- Upper half of the clamp that holds a motor pod on a drone's arm tube; it also covers the leads where they leave the tube.
- Datum: distances from the rotor's axis back along the tube; heights from the tube's axis.
- The tube is 30 mm outside and ends at 42 mm.
- The lower half is a saddle with its top face at the tube's axis. From 64 to 84 mm it has lugs 50 mm wide, with M3 threads at 69.0 and 78.2 mm, 21 mm to each side. Nearer the rotor it is 40 mm wide.
- A round motor housing of 35 mm radius stands in front.
- Full thrust is taken as 115 N at the rotor's axis. Half the pods hang inverted, and there it lifts the cap off the saddle with 115 × 84 / 42 = 230 N at the tube's end.
- Vibration, rain, sun.
- 600 a year.

The section is the same along the whole length, so the cap is sawn from a 6061-T6 extrusion. Only its skirt is then trimmed and drilled.

The inside is a 30 mm half round. The skirt's underside stays 0.4 mm above the saddle, so the four M3 screws press on the tube and not on the lugs. The 230 N pry the cap about its far end and put about 560 N on the front pair, still less than their preload.

Over the tube's crown the wall is 2 mm, and the sloping shoulders are 4 mm thick. The skirt's top is 4 mm up, a flat seat for the screw heads beside a 34 mm wide body.

The cap runs from 84 to 35.2 mm. It therefore reaches past the tube's end and roofs the leads up to 0.2 mm from the motor housing. In front of the lugs the skirt is trimmed to 40 mm, to match the saddle below. It is tumbled and anodised.

The model, in CadQuery:

```python
"""Clamp cap."""

import cadquery as cq

TUBE_D = 30
CLEAR = {2: 2.4, 2.5: 2.9, 3: 3.4, 4: 4.5, 6: 6.4}  # ISO 273 clearance holes
NECK_X = -84
NECK_W = 40
LUG_X = (-84, -64)
LUG_W = 50
FIN_PITCH = 4.6
LUG_SLOTS = [k * FIN_PITCH for k in range(-17, -13)]
POD_FILLET = 4.2
CLAMP_HOLES = [(x, y) for x in LUG_SLOTS[::2] for y in (-21, 21)]
CAP_GAP, CAP_SKIRT, CAP_W, CAP_H, CAP_FRONT = 0.4, 4, 34, 17, -35.2


def both_sides(half):
    """A whole outline from its +y half."""
    return [*half, *[(x, -y) for x, y in reversed(half)]]


CAP_SECTION = [(LUG_W / 2, CAP_GAP), (LUG_W / 2, CAP_SKIRT), (CAP_W / 2, CAP_SKIRT), (CAP_W / 2, 11), (9, CAP_H)]


def cap_section():
    """The extrusion that clamp caps are cut from."""
    length = CAP_FRONT - NECK_X
    section = cq.Workplane("YZ", origin=(NECK_X, 0, 0))
    tube = section.circle(TUBE_D / 2).extrude(length)
    return (
        section.polyline([*CAP_SECTION, *[(-y, z) for y, z in reversed(CAP_SECTION)]])
        .close()
        .extrude(length)
        .cut(tube)
    )


def cap_plan():
    return (
        cq.Workplane("XY")
        .polyline(both_sides([(NECK_X, LUG_W / 2), (LUG_X[1], LUG_W / 2), (LUG_X[1] + 5, NECK_W / 2), (CAP_FRONT, NECK_W / 2)]))
        .close()
        .extrude(2 * CAP_H)
        .edges("|Z")
        .filter(lambda e: abs(e.Center().x - (LUG_X[1] + 5)) < 0.01)
        .fillet(POD_FILLET)
    )


def make_clamp_cap():
    return (
        cap_section()
        .intersect(cap_plan())
        .copyWorkplane(cq.Workplane("XY", origin=(0, 0, CAP_SKIRT)))
        .pushPoints(CLAMP_HOLES)
        .hole(CLEAR[3], CAP_SKIRT)
    )


result = make_clamp_cap()
```
